We need a coloured frame round the dark visor of a toy puppy's face. It fills the edge of the face's window and hides the joint.

Seen level from the front, in mm from the head's centre, half of the window passes (0, 8), (19, 12.8), (35, 19.5), (45.8, 5), (42.5, −17.5), (27, −22.8) and (0, −20). The other half mirrors it. The opening in the face is cut 0.08 mm outside this line. The face is close to a ball of radius 48.7 that swells into a muzzle at the lower middle. Its wall is 2 mm thick, and the window's sides open outward, along lines from a point 24.9 mm above and 2.8 mm in front of the head's centre. The visor's front lies 2.08 mm below the face's skin and runs on behind the wall.

Lit eye segments fill the upper half of a ring, 10 mm in outer radius, round (±20, −2). Keep them in view. Children will pick at the edge with their nails. Make 100,000 a year.

A painted edge would need masking on a curved face, so the frame is a separate ABS moulding in its own colour. It is a closed band 3 mm wide, measured square to its flared outer wall. Over the eyes the skin cuts it at a slant, so it shows about 3.6 mm there and, seen level, clears the lit segments by about 0.2 mm. A band of 3.3 mm would show about 4 mm and cover the upper edge of a segment in each eye by about 0.2 mm.

The band follows the face's curve and stands 0.2 mm proud, so a small mismatch looks like a deliberate edge and gives a nail little to catch. It reaches 2 mm down into the window and ends 0.08 mm above the visor. The same 0.08 mm is left round its outside for cement.

Its outer wall flares like the window's. The frame drops in from the front, wedges at the right depth and cannot be pushed through. The flare also serves as draft in the mould.

The model, in FreeCAD:

```python
"""Visor border, drawn from the head's centre in the head's tilted frame: Z looks forward and 30 degrees down, X to the left."""

import math
import FreeCAD as App
import Part
from FreeCAD import Vector

WALL = 2
HEAD_TILT = 30
HEAD_R = 48.7
FACE = [(0, -48.7, 48.7, 48.7), (6, -47.9, 48.2, 48.2), (13, -45.8, 46.9, 46.9), (20, -43.2, 44.4, 44.5), (27, -40.3, 40.5, 40.8),
        (34, -36.5, 34.7, 35.8), (40, -32.2, 27.1, 30), (44.6, -28, 18.2, 24.4), (48.2, -23.8, 7.8, 18.8), (50.9, -19.8, -1.2, 13),
        (52.5, -16, -6.6, 7.4), (53.2, -12.4, -10, 2)]  # at each Z: lowest, highest, half width
VISOR = [(0, 8), (10, 9), (19, 12.8), (27, 17.3), (35, 19.5), (41.5, 15.5), (45.8, 5), (46, -7), (42.5, -17.5), (35.5, -22), (27, -22.8), (17, -21.5),
         (8, -20.2), (0, -20)]  # seen level, from the head's centre
VISOR_APEX = (0, 23, -10)
BORDER_W = 3  # square to the flared wall; it shows wider over the eyes, and must clear their lit segments
BORDER_PROUD = 0.2
LEVEL = App.Rotation(Vector(1, 0, 0), -HEAD_TILT)  # in the head's frame: Z level and forward


def closed_spline(points, parameters):
    curve = Part.BSplineCurve()
    curve.interpolate(Points=points, PeriodicFlag=True, Parameters=parameters)
    return curve


def ring_of(x, y, a, b, z):
    points = [Vector(x + a * math.cos(t), y + b * math.sin(t), z) for t in (math.radians(22.5 * k - 80) for k in range(16))]
    return Part.Wire([closed_spline(points, [float(k) for k in range(17)]).toShape()])


def on_skin(skin, points, rotation):
    """Points of a plane, carried along its normal out to a skin."""
    normal = rotation.multVec(Vector(0, 0, 1))
    surfaces = [face.Surface for face in skin.Faces if not isinstance(face.Surface, Part.Plane)]
    hits = []
    for x, y in points:
        start = rotation.multVec(Vector(x, y, 0))
        ray = Part.Line(start, start + normal)
        found = [Vector(p.X, p.Y, p.Z) for surface in surfaces for p in ray.intersectCS(surface)[0]]
        hits.append(max(found, key=normal.dot))
    return hits


def flare(rim, apex, more, start, end):
    """A cone from its apex through an anticlockwise rim that is widened by more, between two levels."""
    apex = Vector(*apex)
    steps = [0.0]
    for a, b in zip(rim, rim[1:] + rim[:1]):
        steps.append(steps[-1] + (b - a).Length)
    rays = []
    for k, p in enumerate(rim):
        outward = (rim[(k + 1) % len(rim)] - rim[k - 1]).cross(p - apex)
        outward.normalize()
        rays.append(p - apex + outward * more)
    wires = []
    for z in (start, end):
        loop = closed_spline([apex + ray * ((z - apex.z) / ray.z) for ray in rays], steps)
        length = loop.length()
        cuts = [loop.FirstParameter]
        cuts += [loop.parameterAtDistance(length * k / 8, loop.FirstParameter) for k in range(1, 8)]
        cuts.append(loop.LastParameter)
        wires.append(Part.Wire([loop.toShape(a, b) for a, b in zip(cuts, cuts[1:])]))
    return Part.makeLoft(wires, True, True)


def face_skin(under=0.0):
    size = 1 - under / HEAD_R
    rings = [ring_of(0, (low + high) / 2 * size, half * size, (high - low) / 2 * size, z * size) for z, low, high, half in FACE]
    return Part.makeLoft(rings, True, False, False, 8)


def window(more):
    half = [*reversed(VISOR), *((-x, y) for x, y in VISOR[1:-1])]
    return flare(on_skin(face_skin(), half, LEVEL), VISOR_APEX, more, 3, 58)


def inlay(outside, reach):
    """A piece that is cut out of a skin: reach is all that the mould's core leaves free."""
    return outside.common(reach)


def border_bodies():
    return face_skin(-BORDER_PROUD).cut(window(-BORDER_W).cut(face_skin(WALL + 0.5))), window(0).cut(face_skin(WALL))


result = inlay(*border_bodies())
Part.show(result)
```
